Design the lengthwise members of a folding crate's roof; there are four in each, so 400,000 a year.

Take the roof's centre as datum, with the members' axes at height 0, at 47.2 and 141.5 mm each side. Nineteen 3 mm cross wires meet them at 38 mm pitch: seventeen beneath and the outermost two, at ±342 mm, on top. The roof frame's 3.8 mm end wires pass beneath, 3.5 mm down, at ±372.5 mm for the inner pair and ±362 mm for the outer pair.

Beyond the frame stand the end walls. Their top bars are 3.8 mm thick, with axes at ±377 mm and 11.3 mm down. The roof must be free to dip 7 mm there by hand, but a 100 N bag set down on it should end up carried by the walls. Indoor use, washed often.

Alone, a 3.8 mm wire spanning the 754 mm between the walls would see 100 × 754 / 4 / 5.39 = 3,500 MPa, so it can only work as part of a grid. Resistance welding at every cross wire spreads the bag's weight over its neighbours.

I use straight S355 wire of 3.8 mm, cut from coil. Against 3 mm it is about 2.6 times as stiff, and it is the member that must reach the walls.

Its length is 763 mm, so each end stops at 381.5 mm, 2.6 mm beyond the outer face of the wall's bar. With the roof unloaded there is 7.5 mm between the two, which leaves the hand its travel; under more load the wire lands on the bar and is propped. The cut ends are chamfered by 0.5 mm.

The part in CadQuery (millimetres):

```python
"""Top long wire."""

import cadquery as cq

HEAVY = 3.8
OVER, BURR = 2, 0.5  # a wire runs on past its last crossing, and its cut ends are chamfered
TOP_REACH = 379.5

length = 2 * TOP_REACH

result = (
    cq.Workplane("YZ")
    .circle(HEAVY / 2)
    .extrude(length / 2 + OVER, both=True)
    .faces("<X or >X")
    .edges()
    .chamfer(BURR)
)
```
